In a motor's position encoder, this piece connects the motor shaft to the code disc and runs in the encoder's own bearings. Zero is the shaft's shoulder, plus is rearward.
- Shaft stub: 7.98 mm across, 14 mm long, M4 thread 9 mm deep in its end; an M4 x 12 cap screw draws this piece against the shoulder.
- Two bearings, 12 x 21 x 5 mm, with a 0.5 mm shim between their inner rings, lie from 2.9 to 13.4. The inner rings are 14.9 mm across at the face.
- Glass disc, 12 mm bore and 1 mm thick, front face at 15.6, bonded on.
- A two-pole ring magnet, 12 mm bore and 1.5 mm thick, lies on the disc; sensors read its field.
- Up to 5000 rpm. One count is 0.0027°, so the disc must run true.
- 20,000 a year.

Everything here is round and concentric, so it is turned, and the bearing journal is then ground to 12.005 mm for a light press in both inner rings. I choose 303 stainless because it machines freely and is practically non-magnetic. A plain steel hub could distort the magnet's field.

The 8 mm bore is 15.5 mm deep and the stub only 14, so the screw seats the hub on the shoulder and never on the stub's end. The 3 mm floor carries the screw head, and 7.5 mm of thread engages.

At 13.4 a collar 14 mm across stops the bearings. It is smaller than the inner ring's face, so it touches nothing that stands still. After 0.8 mm it widens to a 20 mm flange, which supports the glass squarely. The disc and magnet fit over an 11.96 mm spigot, with a little room for adhesive. That centres the magnet well enough, but not the disc: with 0.04 mm of play it can sit 0.02 mm off centre, which at a track radius of about 15 mm is 0.076°, or 28 counts. So the hub is turned on its bearings and the disc is centred by its tracks, under a microscope, before the adhesive sets. Each 0.001 mm left over still costs 1.4 counts.

CAD program (CadQuery, mm):

```python
"""Encoder hub."""

import cadquery as cq

FLANGE_T = 12
HOUSING_L = 130
SHIELD_T = 9
SHIELD_Z = FLANGE_T + HOUSING_L
CLEAR = {2: 2.4, 2.5: 2.9, 3: 3.4, 4: 4.5, 5: 5.5}
ENCODER_BEARING = (12, 21, 5)
LOCATOR_H = 3.6
STUB_Z = 154
SPRING_T = 0.3
SPRING_Z = SHIELD_Z + SHIELD_T + LOCATOR_H
CUP_PAD_H = 1
ENCODER_Z = SPRING_Z + SPRING_T + CUP_PAD_H
CUP_LIP_T = 1
SHIM_T = 0.5
CUP_HUB_H = CUP_LIP_T + 2 * ENCODER_BEARING[2] + SHIM_T
HUB_SHOULDER = ENCODER_Z + CUP_HUB_H - STUB_Z
HUB_D, HUB_BORE, HUB_BORE_L, HUB_L, HUB_COLLAR_D, HUB_FLANGE_D = 12.005, 8, 15.5, 18.5, 14, 20
DISC_Z = HUB_SHOULDER + 2.2
DISC_SEAT_D = 11.96

HUB_PROFILE = [
    (HUB_D / 2 - 0.3, 0), (HUB_D / 2, 0.5), (HUB_D / 2, HUB_SHOULDER), (HUB_COLLAR_D / 2, HUB_SHOULDER), (HUB_COLLAR_D / 2, HUB_SHOULDER + 0.8),
    (HUB_FLANGE_D / 2, HUB_SHOULDER + 0.8), (HUB_FLANGE_D / 2, DISC_Z), (DISC_SEAT_D / 2, DISC_Z), (DISC_SEAT_D / 2, HUB_L - 0.3), (DISC_SEAT_D / 2 - 0.3, HUB_L),
]

hub = (
    cq.Workplane("XZ")
    .polyline([
        *HUB_PROFILE, (CLEAR[4] / 2, HUB_L), (CLEAR[4] / 2, HUB_BORE_L), (HUB_BORE / 2, HUB_BORE_L), (HUB_BORE / 2, 0.4), (HUB_BORE / 2 + 0.4, 0)])
    .close()
    .revolve(360, (0, 0, 0), (0, 1, 0))
)

result = hub
```
